The insulating body of a two-wire rail terminal carries every other part. Datum: rail centreline and back; x across, z outwards, in mm.

- Rail TH 35-7.5, lips 1 thick: snaps on, levers off.
- Row pitch 5.2; neighbours touch both sides.
- Copper strip, 0.9 thick, 4.4 wide: underside z 17.6, upturned ends at x ±20.9, up to z 27.4.
- Spring loops: centres x ±12.4, z 27.9; bore 3, width 4.2.
- Buttons: x ±13.65, heads 3.8 × 3.7, undersides z 34.6, stroke 3.1; shoulders z 29, reaching x ±17.05.
- Wires: x ±18.6, 2.8 wide down to z 19.5; insulation 4.2 down to z 28.7.
- Jumper pins: x −7.2 and −2.8, down to z 14.6.
- Marker foot 6 wide; end-plate peg 2 at x 1.7, z 31.3; probe 1, touching the left loop.
- Wire pull 60 N; button push 40 N.
- 800 V, −40 to 100 °C, V-0; 2,000,000 a year.

Insulation of 4.2 mm in a 5.2 mm pitch rules out two full side walls. One side is therefore open and the next block covers it. The closed side is 0.6 mm thick behind the chambers.

At this volume I mould it in PA6 V0. The mould opens along the width, and one slide from the top forms funnels, button channels and jumper shafts. Walls carry 0.6° of draft. The lower body is cored from both sides to a 0.8 mm web.

Ribs grip the copper strip by 0.04 mm a side. One above each upturned end takes the wire pull: 60 N on about 2.5 mm² is 24 MPa. A ledge at z 31.5 ends the button's stroke, and a rib at z 29 keeps its shoulder in.

The stiff hook reaches 1.5 mm under one lip. The catch hangs on two webs of about 0.6 mm, the inner one thickening towards it. Bending freely, 1.2 mm would strain them by 1.5 × 0.6 × 1.2 / 6.8² = 2.3%. But the catch ties their lower ends together, and webs held parallel strain by up to 3 × 0.6 × 1.2 / 6.8² = 4.7%. PA6 stands about 4% for a short time when dry and 6% when moist, so the housings must be conditioned before they are snapped onto a rail. Service near 100 °C dries them out again, and levering off can then crack a web. The webs must therefore start 1 mm higher, at z 14.2, and the coring above them move up as well: 3 × 0.6 × 1.2 / 7.8² = 3.6%.

The model, in build123d:

```python
"""Housing."""

from math import radians
from build123d import *

DRAFT = 0.6
PLAY = 0.1  # the least, a side, on what slides
RAIL_W = 35
RAIL_H = 7.5
END_X, WIDTH, BOTTOM, TOP = 48.5 / 2, 5.2, 1.5, 36.8
WALL = 0.7
SKIN = 0.6  # closed side
MID_Y, DEPTH = WIDTH / 2, WIDTH - SKIN
CLAMP_Y = 2.5  # the middle of springs, buttons and wire pockets
BAR_T = 0.9
BAR_W = 4.4
BAR_Z, BAR_H, CLAMP_X = 17.6, 9.8, 20
BAR_Y = DEPTH - BAR_W / 2
JUMPER_X = -5
JUMPER_PITCH = 4.4
PIVOT_X = 12.4
SPRING_T = 0.27
LOOP_R = 1.5
BUTTON_X = 13.65
HEAD_L = 3.9
HEAD_H = 2.2
SHOULDER_Z = 29
STROKE = 3.1
FLUTE_R = 2.5
FLUTE_DEPTH = 0.25
HOOK_X, HOOK_TIP, CATCH_X, CATCH_TIP, HOOK_Z = RAIL_W / 2, 16, -17.85, -16.3, 6.4
WEDGE_X = -17.2  # a slope in the catch's corner, drawn 0.2 into the lip; a pull seats the lip on the flat, 0.1 lower
WEB_Z = 13.2
FOOT = [(-END_X, 14.2, 1), (-19.15, 14.2, 1.3), (-19.6, 10.6, 10), (-21, 6, 10), (-21.5, 3.1, 0.4), (-22.9, 3.2, 0.5),
        (-22.9, 4.6), (-22.5, 4.7), (-22.6, 5.8, 0.7), (-24.2, 5.8, 0.8), (-END_X, 1.9, 1), (-18.1, 1.6, 1.5),
        (-17.15, 3.6, 2), (CATCH_TIP, 6.1), (CATCH_TIP, HOOK_Z), (WEDGE_X, HOOK_Z), (CATCH_X, HOOK_Z + WEDGE_X - CATCH_X, 1),
        (-17.1, 11.2, 8), (-16.8, WEB_Z, 0.7), (-15.4, WEB_Z, 0.6), (-16, 8.9, 2), (-16.1, RAIL_H, 0.6), (HOOK_X, RAIL_H),
        (HOOK_X, HOOK_Z), (HOOK_TIP, 6, 0.2), (16.6, 3.6, 6), (17.7, BOTTOM, 1.8), (20.2, BOTTOM, 1.4), (END_X, 8.4, 1)]
FOOT_SLOT = [(-18.65, WEB_Z, 0.5), (-17.7, WEB_Z, 0.5), (-17.65, 11.2, 6), (-19.5, 6.4, 0.8), (-17.4, 4.8, 0.8),
             (-18.35, 2.6, 0.8), (-20.95, 2.7, 0.5), (-20.35, 6, 10), (-18.95, 10.6, 10)]
SHOULDER = [(END_X, 29.5, 0.2), (22.7, 29.2, 0.5), (21.6, 35.6, 0.4), (23.2, 35.8, 0.2), (22.8, TOP, 0.2)]
DECK_Z = 30.8
CROWN = [(9.7, TOP, 0.2), (9.7, 35.2, 0.2), (8.8, 35.2), (8.5, 35.5, 0.2), (7.6, 34.6), (8, 34.3), (8, 33.4),  # marker groove
         (1.7, 33.4), (1.7, 34.3), (2.1, 34.6), (1.2, 35.5, 0.2), (0.9, 35.2), (0, 35.2, 0.2), (0, 35.9), (0.3, 36.2, 0.2),
         (0.1, TOP, 0.2), (-0.3, TOP, 0.2), (-1, 35), (-1, DECK_Z), (-9, DECK_Z), (-9, 35), (-9.5, TOP)]
WAISTS = [(1, 18.7, 26, 0.9, 9), (-1, 20.2, 14.5, 0.7, 5)]  # side, height, radius, depth, grip ribs
GRIP_PITCH, GRIP_RIB = 1.3, 0.6
BAR_GRIP = 0.04  # a side, the bar is pressed in
FLOOR_Z, CEILING_Z, SHAFT_Z, POCKET_Z, SHELF_Z = BAR_Z + BAR_GRIP, 18.9, 20.2, 20.7, 16.9
GUIDE_X, INNER_X, APRON_X = CLAMP_X + BAR_T + 2 * PLAY, END_X - WALL, 17.2
BAR_STOP_Z = BAR_Z + BAR_H + 2 * PLAY
CHAMBER = [(0, FLOOR_Z), (INNER_X, FLOOR_Z), (INNER_X, 28), (21.7, 29.4, 0.3), (21.1, 28.4, 0.2), (21.7, 28.1), (21.7, 27.2),
           (22.6, 27.2, 0.4), (22.6, 24.7, 0.4), (21.7, 24.7), (21.7, 19.9), (GUIDE_X, 19.9), (GUIDE_X, 25.4), (21.9, 25.4),
           (21.9, 26.5), (GUIDE_X, 26.5), (GUIDE_X, BAR_STOP_Z), (19.6, BAR_STOP_Z), (19.4, CEILING_Z, 0.3), (16.5, CEILING_Z, 0.3),
           (14, 23.5, 0.2), (14.6, 23.8, 0.2), (16.3, POCKET_Z), (APRON_X, POCKET_Z),
           (APRON_X, 29.5, 0.5), (15.4, 29.9), (10.3, 29.9, 2.2), (10.3, 21.7), (9.6, 21.7),
           (9.6, SHAFT_Z, 0.2), (0, SHAFT_Z)]
APRON_NOTCH = [(17, POCKET_Z), (17.9, POCKET_Z), (17.9, 21.6), (17, 23.1)]  # in the front wall only: the squeezed spring goes in here
MIDDLE_ROOM = [(0.1, 21, 0.4), (1.4, 21), (1.4, 20), (8.8, 20), (8.8, 22.1, 0.4), (9.5, 22.3), (9.5, 28.9, 2.5),
               (10.9, 30.3, 0.3), (10.6, 31, 0.3), (0.1, 31)]
CORNER_ROOM = [(-INNER_X, 18), (-INNER_X, 14.9), (-20.3, 14.9, 0.4), (-20.3, SHELF_Z, 0.4), (-21.7, SHELF_Z, 0.2), (-21.7, 18)]
MIDDLE_RIB = [(5.9, 20), (6.7, 20, 0.4), (6.7, 28.1, 0.2), (6.1, 28.1), (5.9, 27.4)]
BAR_POST = [(0.4, CEILING_Z, 0.3), (1.4, CEILING_Z, 0.3), (1.4, 21), (0.4, 21)]
BOSS_X, BOSS_Z, BOSS_D, BOSS_Y, TAIL_Y = 12.3, 28.15, 2.3, 0.7, 1
RING_D, RING_Y, BOSS_BORE = 1.5, 0.3, 0.8  # thickened round the bore so that it fills
BOSS_TAIL = [(11.6, 27.6), (12.3, 26.2), (12.3, 23), (14.7, 23), (14.5, 23.7), (13, 23.7), (13, 28)]
LEAD_IN = 0.2  # on the ribs and bosses that bar and springs slide onto
GRIP_Z = BAR_Z + BAR_T - BAR_GRIP
SEAT_X = PIVOT_X - LOOP_R - SPRING_T
RIBS = [(1, 20.3, 9.2, 20.9, 3.8), (6.3, 24.9, 9.8, 25.5, 3.8), (6, 27, 6.6, 31.3, 2.7),  # x, z to x, z; y of the crest
        (-23.2, 18.4, -22.1, 19.1, 0.3)]
POST_RIB = (0.6, GRIP_Z, 1.2, 19.4, 1)  # grips the bar's middle
CLAMP_RIBS = [(17.2, GRIP_Z, 18.8, 19.4, 1),  # grips the bar
              (CLAMP_X + BAR_T, 20.1, 21.5, 20.9, 2),  # centres the bar
              (20.1, BAR_Z + BAR_H - BAR_GRIP, 20.8, 27.9, 1),  # takes a pull on the wire
              (19.1, 19.1, CLAMP_X - 2 * PLAY, 27.9, 0.4),  # shuts the wire pocket's sides and lets the bar's ridge pass
              (10.1, 27, SEAT_X, 28.9, 1.6),  # seats the spring's loop
              (15.9, SHOULDER_Z, 17.5, 30.1, 0.6)]  # keeps the button captive
WEB_DEPTH = 2.2  # the same from the closed side
LOWER_ROOM = [(-19.2, SHELF_Z, 0.4), (-19.2, WEB_Z + WALL), (-14.6, WEB_Z + WALL, 1.3), (-15.2, 8.4), (18.3, 8.4, 0.9),
              (18.3, 5.6, 0.6), (17.1, 5.1), (17.4, 3.7, 3), (18.2, 2.3, 1), (19.8, 2.3), (INNER_X, 8.6, 0.5), (INNER_X, SHELF_Z),
              (14.3, SHELF_Z, 0.4), (14.3, 14.4, 0.5), (9.7, 14.4, 0.5), (9.7, SHELF_Z, 0.4), (-1, SHELF_Z, 0.2), (-1, 13.1, 0.4),
              (-9, 13.1, 0.4), (-9, 15), (-9.7, 15), (-9.7, 14.4, 0.2), (-14.3, 14.4, 0.5), (-14.3, SHELF_Z, 0.4)]
PANEL = [(10.3, 15, 0.2), (13.7, 15, 0.2), (13.7, 16.8, 0.2), (10.3, 16.8, 0.2)]
PANEL_DEPTH = 0.4
BACK_ROOM = [(3.6, 31.7), (10.8, 31.7), (10.8, 34.5), (8.7, 34.5), (8.7, 32.7), (3.6, 32.7)]
TEST_GROOVE = [(-11, 35.6, 0.3), (-11, 30.2, 0.5), (-9.6, 28.1, 0.15), (-9.3, 28.5, 0.15), (-9.9, 29.6, 0.5), (-9.9, 35.6, 0.3)]
GROOVES = [(-5.55, 21.9, -4.45, 28.7, 1), (-10.6, 15.8, -0.8, 16.4, PANEL_DEPTH), (-9.2, 14.3, -0.8, 14.9, 0.7),  # x, z to x, z; depth
           (-5.5, 15.9, -4.5, 16.9, 3), (-5.6, 13.7, -4.4, 15, 3)]
PEG_AT, PEG_D, PEG_MOUTH, PEG_BOSS, PEG_DEPTH = (1.7, 31.3), 2.1, 2.8, 3.4, 4  # for the end cover's peg
PAD_D, MARK_D, SMALL_MARK_D, MARK_DEPTH = 1.5, 1.4, 0.9, 0.05  # ejector pads and marks
PADS = [(-15.1, 8.4), (-5, 8.3), (4.5, 8.3), (14.7, 8.3), (-18.7, 14.1), (4.4, 16.4), (17, 16.4), (22.7, 14.8), (22.4, 6.9),
        (19.7, 2.5), (17, 5.3), (-23.4, 15.1), (-22.9, 22.5), (21.9, 23.2), (23.4, 28.3), (-23.4, 28.3), (5.9, 20.7)]
MARKS = [(16.4, 35.7), (-16.4, 35.7), (10.7, 35.7), (-12.2, 35.7), (16.4, 30.9), (-16.4, 30.9), (12.3, 30.9), (-12.3, 30.9),
         (-0.2, 34.3), (6.2, 32), (-5, 29.7), (-9.4, 25.7), (-0.8, 25.7), (-8.6, 22), (-1.4, 22), (-21.2, 2.4), (19.7, 2.5)]
SMALL_MARKS = [(21, 34.8), (-21, 34.8), (-17.1, 5.7), (-23.4, 5.1), (-8.3, 13.7), (-1.7, 13.7), (17.1, 19.5), (-17.1, 19.5)]
WITNESS_MARKS = [(16.9, 21.4, 18, 27.2, MARK_DEPTH), (-18, 21.4, -16.9, 22.6, MARK_DEPTH)]  # of the mould's inserts
ENTRY_X, ENTRY_Y, ENTRY_D, CONE_Z, CONE_H, CONE_ANGLE = 18.6, 2.25, 5, 30.5, 1.2, 45
COLLAR_D, COLLAR_Z = 4.3, 28.7  # insulation goes down to here: 8 mm of bare wire pass the spring's edge
ENTRY_SLOT = [(17.3, TOP + 1), (17.3, 31, 0.6), (17.9, 30.4, 0.3), (19.4, 30.4, 0.3), (20, 31, 0.6), (20, TOP + 1)]
CHANNEL_X, CHANNEL_L, CHANNEL_W, CHANNEL_Z = BUTTON_X + PLAY / 2, HEAD_L + 3 * PLAY, 4.25, 29.5  # the head leans on its inner wall
LEDGE_X, LEDGE_Z = 13, TOP - HEAD_H - STROKE  # the button's head lands here
THROAT_X, THROAT_L, THROAT_W, WIRE_STOP_Z = 18.5, 3, 3.1, 19.5  # the wire pocket passes gauge A3 of IEC 60947-1
TEST_X, TEST_L, TEST_W, TEST_Z = -10.5, 2.8, 1.4, 28.2
TEST_RAMP = [(-10.8, 28.1), (-9.7, 28.1), (-9.7, 29.6)]  # the test hole's floor leads a probe onto the left spring
SHAFTS_L, SHAFT_W, SHAFT_R, SHAFT_POST_R = 8.6, 3.9, 0.6, 1.1
SOCKET_L, SOCKET_W, SOCKET_Z = 2, 2.2, 13.9  # room for a jumper's pins under the bar


def outline(rows, both_ends=False):
    """A face through rows, with its mirror image if the block has it at both ends."""
    with BuildSketch() as face:
        with BuildLine():
            FilletPolyline([row[:2] for row in rows], radius=[sum(row[2:]) for row in rows], close=True)
        make_face()
        if both_ends:
            mirror(about=Plane.YZ)
    return face.sketch


def patch(x0, z0, x1, z1, both_ends=False):
    return outline([(x0, z0), (x1, z0), (x1, z1), (x0, z1)], both_ends)


def drafted(sketch, plane, amount):
    """The sketch extruded from the plane, narrowing by the mould's draft."""
    way = plane.z_dir * (1 if amount > 0 else -1)
    with BuildPart() as prism:
        with BuildSketch(plane):
            add(sketch)
        extrude(amount=abs(amount), dir=way)
    neutral = Plane(plane.origin, z_dir=way)
    return [solid.draft(solid.faces() - solid.faces().filter_by(plane), neutral, DRAFT) for solid in prism.solids()]


def across(sketch, y0, y1):
    return drafted(sketch, Plane.XZ.offset(-y0), y0 - y1)


def upright(sketch, z0, z1):
    return drafted(sketch, Plane.XY.offset(z0), z1 - z0)


def led_in(solids):
    """The solids, chamfered toward the open face."""
    return [solid.chamfer(LEAD_IN, None, solid.faces().sort_by(Axis.Y)[0].edges()) for solid in solids]


def rib(x0, z0, x1, z1, crest, both_ends=False):
    with BuildPart() as ribs:
        with BuildSketch(Plane.XZ.offset(-DEPTH)):
            add(patch(x0, z0, x1, z1, both_ends))
        extrude(amount=DEPTH - crest)
    return ribs.solids()


def waists(wall=0):
    """The finger hollows in both ends: ribbed outside, plain a wall further in."""
    with BuildSketch() as hollows:
        for side, z, radius, depth, ribs in WAISTS:
            with Locations(Location((side * (END_X - depth + radius), z), 90 + 90 * side)):
                Circle(radius + wall)
                if not wall:
                    span = (ribs - 1) * GRIP_PITCH / radians(radius)
                    with PolarLocations(radius, ribs, -span / 2, span, endpoint=True):
                        RectangleRounded(GRIP_RIB, GRIP_RIB, GRIP_RIB / 4, rotation=45, mode=Mode.SUBTRACT)
    return hollows.sketch


def room(*faces):
    """A cored room: the faces, less the end walls and the ejector pads."""
    with BuildSketch() as cored:
        add(faces)
        add(waists(WALL), mode=Mode.SUBTRACT)
        with Locations(PADS):
            Circle(PAD_D / 2, mode=Mode.SUBTRACT)
    return cored.sketch


def flutes(length):
    """Hollows both ends of the button channel's section in the open sketch."""
    with GridLocations(length + 2 * (FLUTE_R - FLUTE_DEPTH), 0, 2, 1):
        Circle(FLUTE_R, mode=Mode.SUBTRACT)


def housing_body():
    """The housing's outside, cored from the closed side."""
    with BuildSketch() as side:
        add(outline(FOOT + SHOULDER + CROWN + [(-x, *rest) for x, *rest in reversed(SHOULDER)]))
        add([waists(), outline(FOOT_SLOT)], mode=Mode.SUBTRACT)
    with BuildPart() as body:
        add(across(side.sketch, 0, WIDTH))
        add(across(room(outline(LOWER_ROOM)), WIDTH, WIDTH - WEB_DEPTH), mode=Mode.SUBTRACT)
        add(across(outline(PANEL, True) + outline(BACK_ROOM), WIDTH, PANEL_DEPTH + WALL), mode=Mode.SUBTRACT)
    return body.part


def top_openings():
    """Wire funnels, button channels, test hole and jumper shafts."""
    with BuildSketch() as entries:
        with Locations((ENTRY_X, ENTRY_Y), (-ENTRY_X, ENTRY_Y)):
            Circle(ENTRY_D / 2)
    with BuildSketch() as collars:
        with Locations((ENTRY_X, CLAMP_Y), (-ENTRY_X, CLAMP_Y)):
            Circle(COLLAR_D / 2)
    with BuildSketch() as throats:
        with Locations((THROAT_X, CLAMP_Y), (-THROAT_X, CLAMP_Y)):
            Rectangle(THROAT_L, THROAT_W)
    with BuildSketch() as channels:
        with Locations((CHANNEL_X, CLAMP_Y), (-CHANNEL_X, CLAMP_Y)):
            Rectangle(CHANNEL_L, CHANNEL_W)
            flutes(CHANNEL_L)
    with BuildSketch() as test_hole:
        with Locations((TEST_X, MID_Y)):
            SlotOverall(TEST_L, TEST_W, rotation=90)
    with BuildSketch() as shafts:
        with Locations((JUMPER_X, MID_Y)):
            RectangleRounded(SHAFTS_L, SHAFT_W, SHAFT_R)
            Rectangle(SKIN, WIDTH, mode=Mode.SUBTRACT)
            with GridLocations(0, WIDTH - SKIN, 1, 2):
                Circle(SHAFT_POST_R, mode=Mode.SUBTRACT)
    with BuildSketch() as sockets:
        with Locations((JUMPER_X, BAR_Y)), GridLocations(JUMPER_PITCH, 0, 2, 1):
            Rectangle(SOCKET_L, SOCKET_W)
    with BuildPart() as openings:
        for bores, z0, z1 in ((entries, TOP, CONE_Z), (collars, CONE_Z, COLLAR_Z)):
            add(upright(bores.sketch, z0, z1))
            extrude(openings.faces().group_by(Axis.Z)[0], CONE_H, taper=CONE_ANGLE)
        add(upright(throats.sketch, CONE_Z, WIRE_STOP_Z))
        add(upright(channels.sketch, TOP, CHANNEL_Z))
        add(upright(patch(-LEDGE_X, 0, LEDGE_X, WIDTH), CHANNEL_Z, LEDGE_Z), mode=Mode.SUBTRACT)
        add(upright(test_hole.sketch, TOP, TEST_Z))
        add(across(outline(TEST_RAMP), 0, WIDTH), mode=Mode.SUBTRACT)
        add(upright(shafts.sketch, TOP, CEILING_Z))
        add(upright(sockets.sketch, CEILING_Z, SOCKET_Z))
    return openings.part


with BuildSketch() as chambers:
    add(room(outline(CHAMBER, True), outline(MIDDLE_ROOM), outline(CORNER_ROOM)))
    add([outline(MIDDLE_RIB), outline(BAR_POST)], mode=Mode.SUBTRACT)
    with Locations(PEG_AT):
        Circle(PEG_BOSS / 2, mode=Mode.SUBTRACT)
pins = [(BOSS_X, BOSS_Z), (-BOSS_X, BOSS_Z)]
with BuildSketch() as bosses:
    with Locations(pins):
        Circle(BOSS_D / 2)
with BuildPart() as housing:
    add(housing_body())
    add(across(chambers.sketch, 0, DEPTH), mode=Mode.SUBTRACT)
    add(across(room(outline(LOWER_ROOM)), 0, WEB_DEPTH), mode=Mode.SUBTRACT)
    # Hollow spring bosses, each with a tail
    add(led_in(across(bosses.sketch, DEPTH, BOSS_Y)))
    add(across(outline(BOSS_TAIL, True), DEPTH, TAIL_Y))
    with BuildSketch(Plane.XZ.offset(-BOSS_Y)), Locations(pins):
        Circle(RING_D / 2)
    extrude(amount=BOSS_Y - RING_Y)
    with BuildSketch(Plane.XZ), Locations(pins):
        Circle(BOSS_BORE / 2)
    extrude(amount=-MID_Y, mode=Mode.SUBTRACT)
    # Ribs that stiffen the closed side and locate bar, springs and buttons
    for row in RIBS:
        add(rib(*row))
    add(led_in(rib(*POST_RIB)))
    for row in CLAMP_RIBS:
        add(led_in(rib(*row, both_ends=True)))
    add(top_openings(), mode=Mode.SUBTRACT)
    # Slots, grooves and panels in the open face
    add(across(outline(ENTRY_SLOT, True), 0, TAIL_Y), mode=Mode.SUBTRACT)
    add(across(outline(APRON_NOTCH, True), 0, CLAMP_Y), mode=Mode.SUBTRACT)
    add(across(outline(TEST_GROOVE), 0, WALL), mode=Mode.SUBTRACT)
    add(across(outline(PANEL, True), 0, PANEL_DEPTH), mode=Mode.SUBTRACT)
    for *corners, depth in GROOVES + WITNESS_MARKS:
        add(across(patch(*corners), 0, depth), mode=Mode.SUBTRACT)
    with Locations(Plane.XZ), Locations(PEG_AT):
        CounterSinkHole(PEG_D / 2, PEG_MOUTH / 2, PEG_DEPTH)
    with BuildSketch(Plane.XZ):
        with Locations(MARKS):
            Circle(MARK_D / 2)
        with Locations(SMALL_MARKS):
            Circle(SMALL_MARK_D / 2)
    extrude(amount=-MARK_DEPTH, mode=Mode.SUBTRACT)

result = housing.part
```
